Inside a drone's tapered outer wing, one rib 170 mm from the root must hold the skin's shape and pass about 16 N of lift to the spar at 3 g. From the rear face of the spar's web, the rear web begins 100.4 mm aft and two 3 mm stringers, as deep as the wing, cross at 45.6 and 72.6 mm; the spar's 0.8 mm flanges reach 13.8 mm aft along top and bottom. The wing here is 27.1 mm deep outside with a flat underside, a 14° slope down to a sharp tail 151 mm aft, a 190 mm blend between roof and slope, and a 0.6 mm skin; a flat lead of three 1.2 mm cores must pass between the stringers, and 120 ribs are made a year.

Sixteen newtons is little, so shape and mass decide. The rib is flat, and 3 mm aircraft plywood, laser-cut, gives a broad edge for bonding the skin at low weight.

It fits between spar and rear web with 0.15 mm of adhesive at each end. Notches at top and bottom clear the spar's flanges, and their slanted inner corners clear the folds.

Each stringer drops into a 3.3 mm slot cut from the top to half depth, and the stringer is slotted from below to match. Both run through unbroken. Just under 12 mm of rib remains below the front slot, where 16 N gives less than 1 MPa in shear.

Three round holes of 13, 11 and 8 mm follow the falling depth and save mass. The 11 mm one lies between the stringers and passes the lead.

The part in CadQuery (millimetres):

```python
"""Panel rib A. x runs aft and y up: the rear face of the spar's web is at x = 61.2, the wing's flat underside at y = 0, and the middle of the sheet at z = 0."""

import math
import cadquery as cq

GLUE = 0.15  # bond line
PLY = 3  # ribs, webs and battery trays
ALL = (-2000, 2000)
PANEL_LENGTH = 1138
ROOT_CHORD, TIP_CHORD, TIP_LEAD = 215, 135, 25
SKIN = 0.6
FIT = SKIN + GLUE
EDGE = 5.6  # so much of a section's sharp tail is cut off
THICKNESS, WEDGE = 13, 14  # per cent of the chord; degrees at the trailing edge
SLOPE = math.tan(math.radians(WEDGE))
WING_FOIL = ((100 - THICKNESS / SLOPE, THICKNESS, 190), (17, THICKNESS, 62), (3.7, 8.7, 16), (-1.4, 3, 3), (7, 0, 36))
WEB_Y = 61.2  # rear face of the spars' web
PANEL_GAUGE = 0.8
PANEL_FLANGES = (16, 7)
REAR_WEB = 47.7
PANEL_RIBS = (170, 460, 745, 950)
CABLE_Y = 100
STRINGERS = ((111, 83), (140, 99))
HALF_LAP = PLY + 2 * GLUE


def station(s):
    """Chord and leading edge of an outer panel, s from its root."""
    return ROOT_CHORD + (TIP_CHORD - ROOT_CHORD) * s / PANEL_LENGTH, TIP_LEAD * s / PANEL_LENGTH


def roof(chord):
    return (chord + EDGE) * THICKNESS / 100


def web_front(chord, lead=0):
    return lead + chord + EDGE - REAR_WEB - PLY


def plate(outline):
    """A flat piece, cut from sheet, about its middle plane."""
    return outline.extrude(PLY / 2, both=True)


def patch(u=ALL, v=ALL):
    """A rectangular piece between two pairs of limits."""
    return plate(cq.Workplane("XY").moveTo(sum(u) / 2, sum(v) / 2).rect(u[1] - u[0], v[1] - v[0]))


def about(middle, width):
    return middle - width / 2, middle + width / 2


def foil_bends(corners, chord, lead=0):
    """Centre, radius and the two outward normals of each rounded corner of a section."""
    k = (chord + EDGE) / 100
    tail = cq.Vector(lead + chord + EDGE, 0)
    points = [tail, *(cq.Vector(lead + y * k, z * k) for y, z, _ in corners), tail]
    normals = [cq.Vector((b - a).y, (a - b).x).normalized() for a, b in zip(points, points[1:])]
    return [(p - (n + m) * (r / (1 + n.dot(m))), r, n, m) for p, (_, _, r), n, m in zip(points[1:], corners, normals, normals[1:])]


def foil(corners, chord, inset=0, lead=0, tip=0.17):
    """A section, inset all round. It ends at the chord, or sooner where it has thinned to tip."""
    bends = foil_bends(corners, chord, lead)
    over, under = bends[0][2], bends[-1][3]
    sharp = lead + chord + EDGE
    closing = over.x / over.y - under.x / under.y
    end = min(lead + chord, sharp - (tip + inset / over.y - inset / under.y) / closing)
    first, last = ((end, ((sharp - end) * n.x - inset) / n.y) for n in (over, under))
    section = cq.Workplane("XY").moveTo(*first)
    for centre, radius, n, m in bends:
        start, middle, stop = (centre + way.normalized() * (radius - inset) for way in (n, n + m, m))
        section = section.lineTo(start.x, start.y).threePointArc((middle.x, middle.y), (stop.x, stop.y))
    return section.lineTo(*last).close()


def rib_hole(y, chord, lead=0):
    """Height of the middle, and diameter, of a rib's hole."""
    depth = min(roof(chord), (lead + chord + EDGE - y) * SLOPE) - 1
    return round(depth / 2, 1), round(depth / 2)


def stringer_height(y, chord, lead=0):
    """Between the skins, at the rear face of a stringer."""
    centre, radius, n, _ = foil_bends(WING_FOIL, chord, lead)[0]
    behind = max(y + PLY / 2 - centre.x, 0)
    on_arc = min(behind, (radius - FIT) * n.x)
    return centre.y + math.sqrt((radius - FIT) ** 2 - on_arc ** 2) - (behind - on_arc) * SLOPE - FIT


def stringer_ys(s):
    return [root + (tip - root) * s / PANEL_LENGTH for root, tip in STRINGERS]


def half_lap(y, chord, lead=0):
    """The slot in a rib that a stringer drops into."""
    return patch(about(y, HALF_LAP), (FIT + stringer_height(y, chord, lead) / 2 - GLUE, 40))


def rear_rib(chord, lead, gauge, flange):
    """From the inside of the spar's channel to the rear web."""
    rib = plate(foil(WING_FOIL, chord, FIT, lead))
    rib = rib.intersect(patch((WEB_Y + GLUE, web_front(chord, lead) - GLUE)))
    for z, inward in ((FIT, 1), (roof(chord) - FIT, -1)):
        step, back = z + inward * (gauge + GLUE), WEB_Y - gauge + flange + 0.5
        notch = [(WEB_Y, z - inward), (back, z - inward), (back, step), (WEB_Y + 2, step), (WEB_Y, step + 2 * inward)]
        rib = rib.cut(plate(cq.Workplane("XY").polyline(notch).close()))
    return rib


def rib_cells(s):
    """Middles of a rib's holes: before, between and behind the stringers."""
    front, back = stringer_ys(s)
    return front - (STRINGERS[0][0] - CABLE_Y), (front + back) / 2, (back + web_front(*station(s))) / 2


def plywood_rib(s, gauge, flange):
    rib = rear_rib(*station(s), gauge, flange)
    for y in stringer_ys(s):
        rib = rib.cut(half_lap(y, *station(s)))
    for y in rib_cells(s):
        z, d = rib_hole(y, *station(s))
        rib = rib.cut(plate(cq.Workplane("XY").moveTo(y, z).circle(d / 2)))
    return rib


def panel_flange(s):
    return PANEL_FLANGES[0] + (PANEL_FLANGES[1] - PANEL_FLANGES[0]) * s / PANEL_LENGTH


number = 1

s = PANEL_RIBS[number - 1] + PLY / 2

result = plywood_rib(s, PANEL_GAUGE, panel_flange(s))
```
